This piece closes the gear room on the end of a robot's shoulder reducer, whose axis is horizontal, and carries two servo motors of 42 kg. Heights count outward from the reducer's 570 mm flange face, which has a spigot of 494 x 20, an O-ring of 501 mean diameter and nine M8 threads on a 542 circle, the first on the motors' line. A central gear, 180 across, has its teeth from 44 to 78. The motor shafts lie 120 either side of the centre, with pinion teeth from 70 to 108 beyond the motor's face; each motor has a 180 square flange, a 114.3 spigot 5 long and four M12 screws on a 200 circle. The room holds grease that must be filled and drained in place, in a dusty works. Yearly need: 60.

The gear's and pinion's teeth must share their middle. That is 61 mm above the joint and 89 below the motor's face, so the cover is 150 high.

A round, hollow drum in ductile iron suits sand casting with one core, and stiffens the motors' seat. The joints and bores are machined. The top is 33 thick, so the M12 threads, 19 deep, stay blind and can't leak. Its flat face reaches past the motor flanges' corners, which lie 228 from the centre.

Round the foot runs a rim 70 high, about as wide as the reducer's flange. Nine countersunk M8 screws go down through it. Above the rim the drum steps in to 514, so a driver passes beside it. The foot has a 494 bore, 24 deep, for the spigot, and its flat face covers the O-ring. Two radial M12x1.5 holes, at top and bottom, 42 above the joint, are the fill and the drain.

CAD program (FreeCAD, mm):

```python
"""Motor cover."""

import math
import FreeCAD as App
import Part
from FreeCAD import Vector

Z = Vector(0, 0, 1)
NZ = Vector(0, 0, -1)
LEAD = 1  # lead-in chamfers
PLUG_THREAD = (12, 1.5)
PITCH = {12: 1.75}
CLEAR = {8: 9}
COVER_JOINT = 600
COVER_STEP = 670
COVER_FACE = 750
REDUCER = 494
REDUCER_FLANGE = 570
MODULE = 3
PINION_TEETH = 22
SHOULDER_TEETH = 58
MOTOR_OFFSET = MODULE * (PINION_TEETH + SHOULDER_TEETH) / 2
MOTOR_PILOT = 114.3
MOTOR_CIRCLE = 200


def polar(r, degrees):
    return r * math.cos(math.radians(degrees)), r * math.sin(math.radians(degrees))


def ring(count, r, start=0):
    return [polar(r, start + 360 * k / count) for k in range(count)]


def contour(points):
    """A closed outline of straights and arcs through corners (radius, level) and rounded corners (radius, level, corner radius)."""
    corners = [Vector(p[0], 0, p[1]) for p in points]
    count = len(points)
    arcs = []
    for i, point in enumerate(points):
        corner = corners[i]
        if len(point) < 3:
            arcs.append((corner, None, corner))
            continue
        r = point[2]
        come = (corner - corners[i - 1]).normalize()
        go = (corners[(i + 1) % count] - corner).normalize()
        half = come.getAngle(go) / 2
        reach = r * math.tan(half)
        middle = corner + (go - come).normalize() * (r / math.cos(half) - r)
        arcs.append((corner - come * reach, middle, corner + go * reach))
    edges = []
    for i, (start, middle, end) in enumerate(arcs):
        if middle is not None:
            edges.append(Part.Arc(start, middle, end).toShape())
        edges.append(Part.LineSegment(end, arcs[(i + 1) % count][0]).toShape())
    return Part.Wire(edges)


def turned(profile):
    """A profile of (radius, level) or (radius, level, corner radius), revolved about Z."""
    return Part.Face(contour(profile)).revolve(Vector(0, 0, 0), Z, 360)


def cutter(at, way, side):
    """A turned tool whose -z points along way; side is its (radius, depth) points."""
    tool = turned([(0, 1)] + [(r, -depth) for r, depth in side])
    tool.Placement = App.Placement(at, App.Rotation(NZ, way))
    return tool


def tip(r):
    return r / math.tan(math.radians(59))


def seat(at, way, d, depth):
    """A fitted bore with a lead-in."""
    r = d / 2
    return cutter(at, way, [(r + LEAD, -1), (r + LEAD, 0), (r, LEAD), (r, depth), (0, depth)])


def tapped(at, way, d, pitch, depth):
    """The drill's full diameter goes three pitches past a thread."""
    r = d / 2
    core = {(12, 1.75): 10.2}.get((d, pitch), d - pitch) / 2
    drilled = depth + 3 * pitch
    return cutter(at, way, [(r, -1), (r, depth), (core, depth), (core, drilled), (0, drilled + tip(core))])


def through(at, way, size, depth, sink):
    r = CLEAR[size] / 2
    return cutter(at, way, [(sink / 2, -1), (sink / 2, 0), (r, sink / 2 - r), (r, depth), (0, depth + tip(r))])


def plug_hole(at, way, depth):
    """A gear room's fill or drain."""
    return tapped(at, way, PLUG_THREAD[0], PLUG_THREAD[1], depth)


COVER_BOLTS = ring(9, 271)
COVER_HEIGHT, COVER_RIM = COVER_FACE - COVER_JOINT, COVER_STEP - COVER_JOINT
COVER_PLUGS = [polar(REDUCER_FLANGE / 2 + 1, a) for a in (90, 270)]

seats = [seat(Vector(0, 0, 0), Z, REDUCER, 24)]
seats += [seat(Vector(x, 0, COVER_HEIGHT), NZ, MOTOR_PILOT, 36) for x in (-MOTOR_OFFSET, MOTOR_OFFSET)]

drills = [through(Vector(u, v, COVER_RIM), NZ, 8, COVER_RIM, sink=18) for u, v in COVER_BOLTS]
for x in (-MOTOR_OFFSET, MOTOR_OFFSET):
    for u, v in ring(4, MOTOR_CIRCLE / 2, 45):
        drills.append(tapped(Vector(x + u, v, COVER_HEIGHT), NZ, 12, PITCH[12], 19))
for u, v in COVER_PLUGS:
    drills.append(plug_hole(Vector(u, v, COVER_RIM - 28), Vector(0, -math.copysign(1, v), 0), 59))

r = REDUCER_FLANGE / 2 + 1
body = turned([
    (0, 0),
    (r + 1, 0),
    (r - 1, COVER_RIM, 4),
    (257, COVER_RIM, 3),
    (255, COVER_HEIGHT - 20, 4),
    (247, COVER_HEIGHT - 19, 2),
    (245, COVER_HEIGHT, 4),
    (0, COVER_HEIGHT),
])
room = turned([(0, -1), (234, -1), (229, COVER_HEIGHT - 33, 15), (0, COVER_HEIGHT - 33)])

piece = body.cut(room)
for tool in seats + drills:
    piece = piece.cut(tool)

result = piece.removeSplitter()
Part.show(result)
```
